Two battery packs ride side by side in the sloping tail of a stair climber and are lifted out by hand for charging. Design the tray that they stand on.

Datum: the packs' underside is height 0, their front face is length 0, and the machine's middle is x 0.
- Each pack: 12 kg, 182 wide, 174 long, centred at x +/-95.
- At its front a tab, 40 wide at the root and tapered, sticks out 31 mm at heights 33 to 35. It must be held down. Its foot, 2 mm thick, lies on the pack's front from height 7 to 35.
- At its rear an M6 hand knob screws down at length 194.
- Steel side plates, inner faces at x +/-197, carry the tray. They end at length 80.
- The packs' length slopes up to the rear by 40 degrees on the level and by up to 75 on stairs.
- Needed: 150 a year. The chassis around it is a painted steel weldment.

On the steepest stairs both packs lean on the front: 24 kg x 9.81 x sin 75 = 227 N. So the tray is an L, a floor with a front wall 60 mm high, folded from one piece of 3 mm S235, 394 mm wide, and welded between the side plates as far as they reach.

The wall stands 2 mm ahead of the packs, and the feet of their tabs fill that gap. Each tab enters a slot 42 wide, from height 30 to 35.6. The upper edge is 0.6 mm above the tab and holds the pack's front down, while the 3 mm below lets a tilted pack find its way in.

The floor ends 12 mm behind the knobs, and 126 mm past the side plates. On the level the packs press on it with 24 kg x 9.81 x cos 40 = 180 N. Even if all of that stood at the knobs, 114 mm past the plates, it would bend the floor with 180 x 114 / (394 x 3^2 / 6) = 35 N/mm2, and twist the L between the plates about its bend, 196 mm from the knobs, with (180 x 196 / 2) x 3 / ((80 + 60) x 3^3 / 3) = 42 N/mm2. S235 yields at 235, so 3 mm is enough. Three millimetres is too thin for a useful M6 thread, so two 9.5 mm holes take rivet bushes. The laser cuts slots and holes in the flat blank, and one bend finishes it.

CAD program (OpenSCAD, mm):

```openscad
/* Battery tray. y runs along the packs' length and z up their height: their front face is at y = -148, their underside at z = -45. */

$fn = 96;

SHOE = 3;
RIVET_BUSH = [9.5, 12.7, 5.1];  // M6 thread in thin sheet: hole, body, height
BEAM = 40;
BEAM_X = 177;
INSIDE = BEAM_X + BEAM / 2;  // the side plates' inner faces
PACK_X = 95;
PACK_A = [-148, 26];
PACK_B = [-45, 114];
KNOB_A = 46;
TONGUE_B = -10;
SIDES = [-1, 1];

function arc(centre, r, from, to, steps = 24) =
    [for (i = [0 : steps])
        let (a = from + (to - from) * i / steps)
        centre + r * [cos(a), sin(a)]];

module oblong(p0, p1, q0, q1, r) {
    offset(r = r) offset(delta = -r)
        translate([p0, q0]) square([p1 - p0, q1 - q0]);
}

// The section of a folded sheet: an upright front and a floor, given by their inner faces.
module strip(front, floor_z, back, top, t) {
    bend = [front + t, floor_z + t];
    polygon(concat(
        [[front, top], [front - t, top]],
        arc(bend, 2 * t, 180, 270),
        [[back, floor_z - t], [back, floor_z]],
        arc(bend, t, 270, 180)
    ));
}

difference() {
    rotate([90, 0, 90])
        linear_extrude(2 * INSIDE, center = true)
            strip(PACK_A[0] - 2, PACK_B[0], KNOB_A + 12, 15, SHOE);

    for (s = SIDES) {
        translate([s * PACK_X, KNOB_A, PACK_B[0] - SHOE / 2])
            cylinder(d = RIVET_BUSH[0], h = SHOE + 2, center = true);

        translate([0, PACK_A[0], 0])
            rotate([90, 0, 0])
                linear_extrude(10)
                    oblong(s * PACK_X - 21, s * PACK_X + 21, TONGUE_B - 5, TONGUE_B + 0.6, 1);
    }
}
```
